Each fin of a survey drone must come off by hand for packing, go on only one way up, and stay on through a 15 g launch, which pulls it backward with about 2.2 N. This part holds it, glued into a slot of the foam wing that is 9.2 mm wide, open to the rear, and runs aft, cut right through both skins, from y 422.5 above z 114 and from y 436 below it (mm aft of the nose, and up from a datum). The wing is thin there: its skins lie at about z 111 and 121 at y 436, and at z 114 and 120 at y 460, so the socket stands out up to 3 mm below and 8 mm above. The foam fin is up to 7 mm thick, with a 2.1 mm slit at z 127 from its front edge back to y 460; out of it stands a hairpin of 1.5 mm steel wire, 7.5 mm high over all, with its nose at y 426 and z 119. Inside the fin its lower leg bends down at y 445, and its upper leg bends up only at y 464. A magnet disc of 5 × 3 mm is available; 300 sockets are needed a year.

The fin needs three things: a guide for the wire, a grip on the foam and something to hold it home. Sintered PA12 combines them in a body 9 mm wide, with walls too thin and undercut to machine cheaply.

A slot 1.8 × 7.9 mm takes the wire with 0.3 and 0.4 mm of play, and carries the fin's side load into the wing. The magnet sits in a 5.1 mm hole, 3 mm deep, in the front face. Its back is then at y 426, exactly where the wire's nose stops, so the two touch.

The cheeks follow the fin with 0.2 mm of room. Near the mouth two ridges stand 5.6 mm apart and bite lightly into the foam. Magnet and ridges together must hold the 2.2 N, which is to be tested.

A 1.5 mm roof enters the fin's slit. On a fin held upside down the wire strikes it, so the fin does not go in.

The part in build123d (millimetres):

```python
"""Fin socket. Its cheeks pinch the fin, its slot takes the nose of the spar, and the magnet draws that home. The roof stops the spar of a fin that is upside down."""

import math
from build123d import *

LEFT, RIGHT = 1, -1
BOND = 0.2  # glue line, and the play of sintered pieces
FIN_WIRE_D = 1.5
FIN_WIRE_R = 3
FIN_NOSE_Y = 426
FIN_NOSE_Z = 119
FIN_ROWS = [
    (589, 0, 593, 2, 3.4), (560, 0, 587, 13, 4), (528, 7, 577, 28, 4.5), (500, 22, 567, 47, 5), (479, 46, 557, 69, 5.5), (460, 77, 547, 96, 6.5),
    (441, 104, 540, 122, 7), (434, 122, 535, 145, 7),
    (452, 148, 532, 163, 6.5), (485, 176, 533, 180, 5), (518, 194, 537, 192, 4), (537, 200, 541, 199, 3.4),  # top
]
FIN_SECTION = ((0, 0), (0.02, 0.45), (0.1, 0.8), (0.33, 1), (0.65, 0.82), (1, 0.35))  # share of the chord, share of the thickness
FIN_EDGE = 3.1  # the thinnest that foam fills
FIN_SOCKET_W, FIN_SOCKET_Y, FIN_SOCKET_Z, FIN_SOCKET_ROOF = 9, (423, 436, 460), (109.5, 114, 128), 1.5
MAGNET, FIN_PINCH = (5, 3), 5.6  # the gap between the ridges that bite into the fin


def faired(points, s):
    """The point at s of the cubic B-spline that these points control; it starts at the first and ends at the last."""
    k = max(min(int(s), len(points) - 2), 0)
    t = s - k
    padded = [[2 * a - b for a, b in zip(*points[:2])], *points, [2 * b - a for a, b in zip(*points[-2:])]]
    weights = ((1 - t) ** 3, 3 * t**3 - 6 * t**2 + 4, -3 * t**3 + 3 * t**2 + 3 * t + 1, t**3)
    return tuple(sum(v * w for v, w in zip(values, weights)) / 6 for values in zip(*padded[k:k + 4]))


def block(x, y, z, mode=Mode.ADD):
    """Adds or cuts a box between two values on each axis."""
    add(Solid.make_box(*(abs(b - a) for a, b in (x, y, z)), Plane((min(x), min(y), min(z)))), mode=mode)


def about(middle, width):
    return middle - width / 2, middle + width / 2


UP, AFT = Vector(0, 0, 1), Vector(0, 1, 0)


def fin_loft(grow=0):
    sections = []
    for k in range(2 * len(FIN_ROWS) - 1):
        y0, z0, y1, z1, thickness = faired(FIN_ROWS, k / 2)
        front, chord = Vector(0, y0, z0), Vector(0, y1 - y0, z1 - z0)
        half = lambda t, f: max(f * thickness, FIN_EDGE * (t > 0.5)) / 2 + f * grow
        flank = lambda side: [front + chord * t + chord.normalized() * (grow * (2 * t - 1)) + Vector(side * half(t, f), 0, 0) for t, f in FIN_SECTION]
        points = flank(RIGHT)[:0:-1] + flank(LEFT)
        places = [math.copysign(math.sqrt(t), side) for side in (RIGHT, LEFT) for t, _ in FIN_SECTION[::side]]
        sections.append(Wire([Edge.make_spline(points, parameters=sorted(set(places))), Edge.make_line(points[-1], points[0])]))
    return Solid.make_loft(sections)


(front, mouth, rear), (bottom, step, top) = FIN_SOCKET_Y, FIN_SOCKET_Z
ceiling, slot = top - FIN_SOCKET_ROOF, (FIN_WIRE_D + 1.5 * BOND, 2 * FIN_WIRE_R + FIN_WIRE_D + 2 * BOND)
with BuildPart() as socket:
    with BuildSketch(Plane.YZ):
        Polygon((front, step), (mouth, step), (mouth, bottom), (mouth + 12, bottom + 0.5), (rear, step - 1.5), (rear, top), (mouth, top), (front, top - 4), align=None)
    extrude(amount=FIN_SOCKET_W / 2, both=True)
    add(fin_loft(BOND), mode=Mode.SUBTRACT)
    block(about(0, FIN_SOCKET_W), (mouth, rear), (ceiling, top))
    with BuildSketch(Plane.XY.offset(step)):
        Polygon((FIN_SOCKET_W / 2, rear - 6), (FIN_SOCKET_W / 2, rear), (FIN_SOCKET_W / 2 - 0.8, rear), (FIN_PINCH / 2, rear - 3), (FIN_SOCKET_W / 2 - 0.8, rear - 6), align=None)
        mirror(about=Plane.YZ)
    extrude(amount=ceiling - step, dir=UP)
    block(about(0, slot[0]), (FIN_NOSE_Y, rear), about(FIN_NOSE_Z, slot[1]), Mode.SUBTRACT)
    with Locations(Plane((0, front, FIN_NOSE_Z), z_dir=-AFT)):
        Hole(MAGNET[0] / 2 + BOND / 4, MAGNET[1])

result = socket.part
```
